A rotary feed-through for air and signals sits under a robot's wrist. Its outer ring must not turn with the tool, but nothing may press on it sideways or lift it, as it floats on its own seals.

Datum: the upper of two M6 threads in a flat, upright seat on the wrist; the second is 50 mm below. The ring carries a 10 mm pin, 124 mm below the datum and in line with the threads. It sticks out 16 mm to the underside of its head, past the plane of the seat, which stands 5 mm clear of the ring. The head is 16 mm across and 7 mm thick. Allow for a friction torque of 20 N m, with the pin 130 mm from the axis.

A 10 mm air hose and a thin cable also need tying, 180 mm above the datum. One per robot, 400 a year, in a hosed-down hall.

Friction pushes the pin sideways with 20 / 0.13 = about 150 N. A flat strip stands on edge to that force, so it needs no bends, and I cut it by laser from 6.35 mm S355.

It is 40 mm wide and 346 mm long, with two 6.6 mm holes. The lower end is a fork, open downward and 10.3 mm wide. It stops the pin from going round but leaves it free up, down and along its own axis, so the stay doesn't lift the ring. The fork's root stands 5 mm above the pin, and the pin's head 16 - 5 - 6.35 = 4.65 mm off the strip.

One such stay alone would not leave the ring free of side load, though: the fork pushes back on its pin with the same 150 N, and that goes across the ring. So a second stay holds a second pin on the opposite side, and two opposite forces of 20 / 0.26 = 77 N hold the ring and cancel out. The wrist's floor passes about 25 mm above the datum's height there, so this stay is short: it ends 15 mm above its upper screw and is 151 mm long, with the same fork and holes but no slots.

I ask the wrist's designer for the second seat, with the same two M6 threads, and the feed-through's maker for the second pin. Both lie opposite the first ones, at the same heights and with the same 5 mm between seat and ring. Until both are there, the long stay works alone and misses the need that nothing presses on the ring sideways. It will do alone only if the maker confirms, before it is made, that the ring may take the 150 N.

The two forces only cancel out if both pins bear, so each fork is set against its pin, on the same side as the ring turns, before its screws are tightened; the 6.6 mm holes leave 0.3 mm each way for that. When the tool turns back, the pins first cross the forks' play of 0.3 mm. Should the two plays differ by 0.1 mm, the floating ring shifts by half of that, 0.05 mm, until both pins bear again.

At the lower screw hole the bending stress is about 3 MPa, or 7 MPa if one stay has to carry it all; the thickness is there for stiffness and wear. Near the top, two slots of 12 × 5 mm take a cable tie round hose and cable. Edges are broken by 0.3 mm, so they don't cut the tie, and both stays are painted.

The model, in CadQuery, draws the short stay as `short_stay` and ends in the long one:

```python
"""Torque stay. Its back, which lies on the seat, is z = 0, and y is up; the datum, at the upper screw hole, is y = -150."""

import cadquery as cq

CLEAR = {3: 3.4, 4: 4.5, 5: 5.5, 6: 6.6, 8: 9, 10: 11, 12: 13.5, 16: 17.5, 20: 22, 24: 25}
EDGE_BREAK = 0.3  # on the cut edges of what is too large to tumble

FLANGE_DOWN = 260
STAY_PIN = (10, 16)
STAY_PIN_Z = -14
STAY_SCREWS, STAY_Z, STAY_TIE, STAY_THICK = [(0, -150), (0, -200)], (-286, 60), 30, 6.35


def oblong(width, height, radius, x=0, y=0):
    """A rounded rectangle, as thick as the stay."""
    return (
        cq.Workplane("XY")
        .center(x, y)
        .rect(width, height)
        .extrude(STAY_THICK)
        .edges("|Z")
        .fillet(radius)
    )


fork = oblong(STAY_PIN[0] + 0.3, 40, 5, 0, STAY_PIN_Z - FLANGE_DOWN - 10)

stay = oblong(40, STAY_Z[1] - STAY_Z[0], 8, 0, sum(STAY_Z) / 2).cut(fork)
for z in (-9, 9):
    stay = stay.cut(oblong(12, 5, 2, 0, STAY_TIE + z))

result = (
    stay.faces(">Z")
    .workplane(origin=(0, 0, 0))
    .pushPoints(STAY_SCREWS)
    .hole(CLEAR[6])
    .faces("<Z or >Z")
    .edges()
    .chamfer(EDGE_BREAK)
)
```
